Design the piece that joins both arms of a robot to its column and also carries its head; 60 a year are needed. From its centre, the arm faces lie at y ±85, each with a 100 mm spigot and eight M8 screws at x ±105, z ±36 and x ±70, z ±87. The column's deck lies at z -100, with M10 screws at x ±100, y ±50 and a 130 mm cable opening, and on top at z 100 come a head servo at x -50 (four M3 from below on a 38 mm circle, cables beside and through it), a cover's M4 pillars at x 50, y ±60, and an M12 lifting bolt at x 40 that bears the whole robot, up to 250 kg. A stopping arm bends its face with about 450 N m.

Four faces need threads and the middle must stay open for cables, so I start from extruded 6061 box section, 170 by 200 mm with 15 mm walls, and saw it 230 mm long. The open ends let a hand and a key reach the servo's screws. A welded box would need machining all over after it had warped.

The worst arm screw pulls with 450 × 0.087 / (4 × (0.036² + 0.087²)) = 1.1 kN, and 13 mm of thread in aluminium carries that easily. The screws at z ±36 are tapped through the wall. Those at z ±87 run into the top and bottom walls, so they are blind, but not quite closed: these walls begin at z ±85, and past the thread the 6.8 mm core drill breaks 1.4 mm into the inner corner. The thread itself lies wholly in the 15 mm side wall and loses nothing.

Each side has a 100 mm bore that locates the arm's spigot and lets its cables in. The bottom has the 130 mm opening. On top, two 16 mm holes at x -50 and -90 pass the head's cables.

The model, in CadQuery:

```python
"""Shoulder beam."""

import cadquery as cq

SHOULDER_Y = 395  # middle of the body to J2
BASE_REACH = 310  # foot of the arm base to J2
NECK_X = -50
PITCH = {8: 1.25}
TAP_DRILL = {8: 6.8}
CLEAR = {3: 3.4}
BASE_BOLTS = [(sx * x, sy * y) for x, y in ((105, 36), (70, 87)) for sx in (1, -1) for sy in (1, -1)]
BASE_PILOT_R = 50
COWL_SCREWS = ((50, 60), (50, -60))
EYE_X = 40
CABLE_WAY = 130
BLOCK, BLOCK_WALL = (230, 2 * (SHOULDER_Y - BASE_REACH), 200), 15  # the shoulder beam
BLOCK_BOLTS = [(x, y) for x in (-100, 100) for y in (-50, 50)]
PAN_CABLE_X = NECK_X - 40
SERVO_BOLT_R = 19

length, width, height = BLOCK
side, top = width / 2, height / 2

side_plane = cq.Workplane("XZ", origin=(0, -side, 0))
top_plane = cq.Workplane("XY", origin=(0, 0, top))
deck_plane = cq.Workplane("XY", origin=(0, 0, BLOCK_WALL - top))

# box section
beam = (
    cq.Workplane("XY")
    .box(length, width, height)
    .edges("|X")
    .fillet(3)
    .cut(cq.Workplane("XY").box(length + 2, width - 2 * BLOCK_WALL, height - 2 * BLOCK_WALL))
)

# arms and pilots, through both sides
beam = (
    beam.copyWorkplane(side_plane)
    .pushPoints(BASE_BOLTS[:4])
    .hole(8)
    .copyWorkplane(side_plane)
    .pushPoints([(0, 0)])
    .hole(2 * BASE_PILOT_R)
)

# corners: tapped, with a deeper core hole
core, deep = TAP_DRILL[8] / 2, BLOCK_WALL + 3 * PITCH[8]
bit = (
    cq.Workplane("XY")
    .polyline([
        (0, side),
        (4, side),
        (4, side - BLOCK_WALL),
        (core, side - BLOCK_WALL),
        (core, side - deep),
        (0, side - deep - 0.6 * core),
    ])
    .close()
    .revolve(360, (0, 0, 0), (0, 1, 0))
)
for x, z in BASE_BOLTS[4:]:
    corner = bit.translate((x, 0, z))
    beam = beam.cut(corner).cut(corner.mirror("XZ"))

# deck and cables, through the bottom
beam = (
    beam.copyWorkplane(deck_plane)
    .pushPoints(BLOCK_BOLTS)
    .hole(10, BLOCK_WALL)
    .copyWorkplane(deck_plane)
    .pushPoints([(0, 0)])
    .hole(CABLE_WAY, BLOCK_WALL)
)

# servo, neck, eye and cowl, through the top
result = (
    beam.copyWorkplane(top_plane)
    .center(NECK_X, 0)
    .polarArray(SERVO_BOLT_R, 45, 360, 4)
    .hole(CLEAR[3], BLOCK_WALL)
    .copyWorkplane(top_plane)
    .pushPoints([(NECK_X, 0), (PAN_CABLE_X, 0)])
    .hole(16, BLOCK_WALL)
    .copyWorkplane(top_plane)
    .pushPoints([(EYE_X, 0)])
    .hole(12, BLOCK_WALL)
    .copyWorkplane(top_plane)
    .pushPoints(COWL_SCREWS)
    .hole(4, BLOCK_WALL)
)
```
